We need a reel that stores 4.5 m of polyester strand, 0.3 mm thick, and pays it out a few millimetres at a time in a throw-away cleaner. Heights count from the underside of its lower flange.

It turns on a fixed axle that tapers from 4 mm at a roof, height 8.9 mm, to 3.76 mm at height -2.5 mm. A floor lies at -2.6 mm, and rails slide past below -0.6 mm, 7.6 mm or more from the axis. A wall stands 8.8 mm from the axis.

A sprung pawl presses inward from a radius of 7.65 mm, at heights 7 to 8.9 mm. Together with the reel it should give a light drag of about 1.8 N mm and stop the reel from running back.

The strand fills about 60% of the space it is wound in. Its end must hold when the reel is empty, so that the tool blocks. Volume: 200,000 a year.

The strand has a section of 0.071 mm², so 4.5 m at 60% fill needs about 530 mm³. A core of 7.2 mm and 5.5 mm between the flanges give that at a winding diameter of 13.4 mm. The upper flange, 15 mm across, still stands clear of the last turns.

Above it sits a ratchet with 20 saw teeth, 16.2 mm across and 0.5 mm deep. The pawl rides over the ramps as the strand pays out, and meets the steep faces if the reel tries to turn back.

A 6.2 mm foot reaches down to the floor, and the hub rises to 0.1 mm below the roof, so the reel keeps its height without washers. The bore tapers with the axle, about 0.2 mm larger. The strand's end goes through a 1 mm hole in the lower flange, just outside the core, and is knotted behind it. A single knot is only about 0.9 mm across and could slip through, so the end is knotted over itself until the knot is at least 1.5 mm across.

Moulded acetal runs dry on the axle. Split slides form the winding space, and both flanges slope slightly to release them.

The model, in CadQuery:

```python
"""Supply reel. Origin under the lower flange. A ratchet lies above the upper flange, and a foot below the lower one.

floor_z, roof_z, reel_z and pinion_z (the foot's end) count from a level 3.2 mm above the origin.
"""

import math

import cadquery as cq

draft = 0.6
wall = 1.2
play = 0.1
floor_z, roof_z = -5.8, 5.7
axle_d = 4
reel_z, reel_d, reel_core_d, reel_flange, reel_width, reel_cheek, foot_d = -3.2, 15, 7.2, 0.8, 5.5, 0.6, 6.2
anchor_d, anchor_r = 1, 4.15  # the strand's end is knotted behind this hole, so that the tool blocks when the reel is empty
drive_teeth = 20  # on the ratchet
ratchet_d, ratchet_depth, ratchet_land, ratchet_t = 16.2, 0.5, 0.7, 1.3
ratchet_z = reel_flange + reel_width + reel_cheek
reel_h = ratchet_z + ratchet_t
pinion_z = floor_z + play

upper = reel_flange + reel_width
tip_r, root_r = ratchet_d / 2, ratchet_d / 2 - ratchet_depth
tooth = [(tip_r, -2 * play), (tip_r, 0), (root_r, 0), (root_r, ratchet_land)]

ratchet_points = []
for k in range(drive_teeth):
    a = 2 * math.pi * k / drive_teeth
    for r, y in tooth:
        ratchet_points.append((r * math.cos(a) - y * math.sin(a), r * math.sin(a) + y * math.cos(a)))

ratchet = cq.Workplane("XY", origin=(0, 0, ratchet_z)).polyline(ratchet_points).close().extrude(ratchet_t)
recess = (
    cq.Workplane("XY", origin=(0, 0, upper + reel_flange))
    .circle(reel_d / 2 - wall)
    .extrude(reel_h - upper - reel_flange)
)
hub = cq.Workplane("XY", origin=(0, 0, upper)).circle(reel_core_d / 2).extrude(roof_z - play - reel_z - upper)

# the foot and the bore narrow downwards
foot = cq.Workplane("YX").circle(foot_d / 2).extrude(reel_z - pinion_z, taper=draft)
bore = (
    cq.Workplane("YX", origin=(0, 0, roof_z - reel_z))
    .circle(axle_d / 2 + play)
    .extrude(roof_z - reel_z - floor_z, taper=draft)
)
anchor_hole = cq.Workplane("XY").center(0, anchor_r).circle(anchor_d / 2).extrude(reel_flange + play)

reel = (
    cq.Workplane("XZ")
    .polyline([
        (0, 0), (tip_r, 0), (tip_r, reel_flange), (reel_core_d / 2, reel_flange + play), (reel_core_d / 2, upper - play),
        (reel_d / 2, upper), (reel_d / 2, ratchet_z), (0, ratchet_z),
    ])
    .close()
    .revolve(360, (0, 0, 0), (0, 1, 0))
    .union(ratchet)
    .cut(recess)
    .union(hub)
    .union(foot)
    .cut(bore)
    .cut(anchor_hole)
)

result = reel
```
